We need the front end frame of a small pump motor. It locates the front bearing and keeps resin out of the rotor's room when the motor is cast in under vacuum. Sizes run forward from the stator's front face, on the shaft axis.
- Stator: bore 42.7 mm. The air gap to the rotor is only 0.35 mm. Two copper shading rings stand 5 mm out of its front face, 22.85 mm from the axis at their nearest.
- Rotor: its end ring, 40.6 mm across at the root, reaches 4 mm forward.
- Bearing 608, 22 x 7 mm, front face at 13 mm. A spring pushes it forward with 30 N.
- A rotating hub of 12.4 mm meets the bearing's inner ring from the front.
- A plastic bracket rests on the frame at 12.5 mm, at two M4 through-screws 27 mm above and below the axis. Its 28 mm bore surrounds the frame from 9.4 mm forward.
- An O-ring 28 x 2.5 mm is pressed by the bracket, whose face stands at 9.4 mm.

Yearly need: 20,000.

A closed bell with a true bearing seat, at 20,000 a year, suits die casting in A380 with machining only where it locates. Draft is 1.5 degrees outside and in the screw holes, and 3 degrees inside the bell. The opening in front of the bearing stays as cast, and a straight one would drag on the core. It has 3 degrees too, narrowing forward by 0.13 mm a side over its 2.5 mm as cast.

The bell's roof starts at 5 mm, 1 mm clear of the rotor's end ring. A register of 42.58 mm enters the stator's bore by 1.5 mm. Its 0.06 mm of radial play is small beside the 0.35 mm air gap. Register and bearing seat both open to the rear, so one chucking can cut them in line.

The seat ends at 13 mm in a 2 mm lip, which takes the spring's 30 N on the outer ring. The lip's opening, 17 mm at the bearing and 16.7 mm in front, clears the turning hub.

A nose of 28 mm carries the O-ring on a face at 7.5 mm. That leaves 1.9 mm for a 2.5 mm cord, a squeeze of 24%. Two posts, webbed to the bell, carry the bracket at 12.5 mm and pass the screws.

The O-ring closes only the nose, and resin would creep through the register's play. Flange sealant on the register, the skirt's foot and both ends of the posts shuts the rest. It must be cured and leak-tested before the motor is cast in.

CAD program (OpenSCAD, mm):

```openscad
// Front frame. Z = 0 is the stator's front face, and Z runs forward.
// Only FLOOR_AT (the bracket's rear face), STACK_AT (the stator's middle) and
// FRONT_FRAME_AT count from the front face of the cast resin, 20 mm further forward.

$fn = 96;
eps = 0.01;

CAST_DRAFT = 1.5;
CORE_DRAFT = 3;
PLAY = 0.1;
FLOOR_AT = -7.5;
STACK_AT = -39;
STACK_L = 38;
STATOR_BORE = 42.7;
FRAME_H = 15;
SKIRT_R = 22.6;
SKIRT_BORE_R = 20.5;
SKIRT_H = 7.5;
FRAME_T = 2.5;
NOSE_R = 14;
RELIEF_R = 8.5;
REGISTER_D = STATOR_BORE - 0.12;
REGISTER_L = 1.5;
SEAT_Z = 13;
STOCK = 0.5;
TIE_R = 27;
POST_D = 9;
POST_WEB = 7;
TIE_HOLE = 4.5;
TIE_ANGLES = [90, 270];
BEARING_D = 22;
FRONT_FRAME_AT = STACK_AT + STACK_L / 2;

// How far a drafted wall leans over its depth.
function lean(depth, angle) = depth * tan(angle);

// The arc that rounds corner p between its neighbours a and b.
function fillet(a, p, b, r, steps = 16) =
    let (
        u = (a - p) / norm(a - p),
        v = (b - p) / norm(b - p),
        half = acos(u * v) / 2,
        centre = p + (u + v) / norm(u + v) * r / sin(half),
        start = p + u * r / tan(half) - centre,
        end = p + v * r / tan(half) - centre,
        sweep = sign(cross(start, end)) * (180 - 2 * half)
    )
    [for (i = [0 : steps])
        let (t = sweep * i / steps)
        centre + [start.x * cos(t) - start.y * sin(t),
                  start.x * sin(t) + start.y * cos(t)]];

module ring(outside, bore, length) {
    linear_extrude(length)
        difference() {
            circle(d = outside);
            circle(d = bore);
        }
}

module round_axis(radius, angles) {
    for (angle = angles)
        rotate(angle) translate([radius, 0, 0]) children();
}

module bell() {
    rim = -REGISTER_L - STOCK;
    roof = SKIRT_H - FRAME_T;
    seat_r = BEARING_D / 2 - 0.3;

    skirt_foot = [SKIRT_R, -STOCK];
    shoulder = [SKIRT_R - lean(SKIRT_H + STOCK, CAST_DRAFT), SKIRT_H];
    nose_foot = [NOSE_R, SKIRT_H];
    nose_top = [NOSE_R - lean(FRAME_H - SKIRT_H, CAST_DRAFT), FRAME_H];
    seat_foot = [seat_r, roof];
    corner = [SKIRT_BORE_R - lean(roof - rim, CORE_DRAFT), roof];
    bore_foot = [SKIRT_BORE_R, rim];

    rotate_extrude()
        polygon(concat(
            [bore_foot,
             [REGISTER_D / 2 + STOCK - PLAY, rim],
             [REGISTER_D / 2 + STOCK, -STOCK],
             skirt_foot],
            fillet(skirt_foot, shoulder, nose_foot, 1),
            fillet(shoulder, nose_foot, nose_top, 1),
            [nose_top,
             [RELIEF_R - lean(FRAME_H - SEAT_Z + STOCK, CORE_DRAFT), FRAME_H],
             [RELIEF_R, SEAT_Z - STOCK],
             [seat_r - lean(SEAT_Z - roof, CORE_DRAFT), SEAT_Z - STOCK],
             seat_foot],
            fillet(seat_foot, corner, bore_foot, 1)
        ));
}

// The web that ties a post to the skirt, drafted on all sides.
module web() {
    length = TIE_R - REGISTER_D / 2;
    height = SKIRT_H - 1;
    draft = 2 * lean(height, CAST_DRAFT);
    translate([-length / 2, 0, -STOCK])
        linear_extrude(height, scale = [1 - draft / length, 1 - draft / POST_WEB])
            square([length, POST_WEB], center = true);
}

// An end frame as cast: a bell that keeps the epoxy from the rotor, with a cored post at each angle.
module frame_casting(angles, post_h, core_d) {
    length = post_h + STOCK;
    difference() {
        union() {
            bell();
            round_axis(TIE_R, angles) {
                web();
                translate([0, 0, -STOCK])
                    cylinder(h = length, r1 = POST_D / 2, r2 = POST_D / 2 - lean(length, CAST_DRAFT));
            }
        }
        round_axis(TIE_R, angles)
            translate([0, 0, -STOCK - eps])
                cylinder(h = length + 2 * eps,
                         r1 = core_d / 2 - lean(eps, CAST_DRAFT),
                         r2 = core_d / 2 + lean(length + eps, CAST_DRAFT));
    }
}

module front_casting() {
    frame_casting(TIE_ANGLES, FLOOR_AT - FRONT_FRAME_AT, TIE_HOLE);
}

// The register that enters the stator's bore, the feet and the bearing seat.
module turned_frame() {
    difference() {
        children();
        translate([0, 0, -REGISTER_L - STOCK - 1])
            cylinder(h = STOCK + 1, r = TIE_R + POST_D);
        translate([0, 0, -REGISTER_L - eps])
            ring(2 * (TIE_R + POST_D), REGISTER_D, REGISTER_L + eps);
        cylinder(h = 2 * SEAT_Z, d = BEARING_D, center = true);
    }
}

turned_frame() front_casting();
```
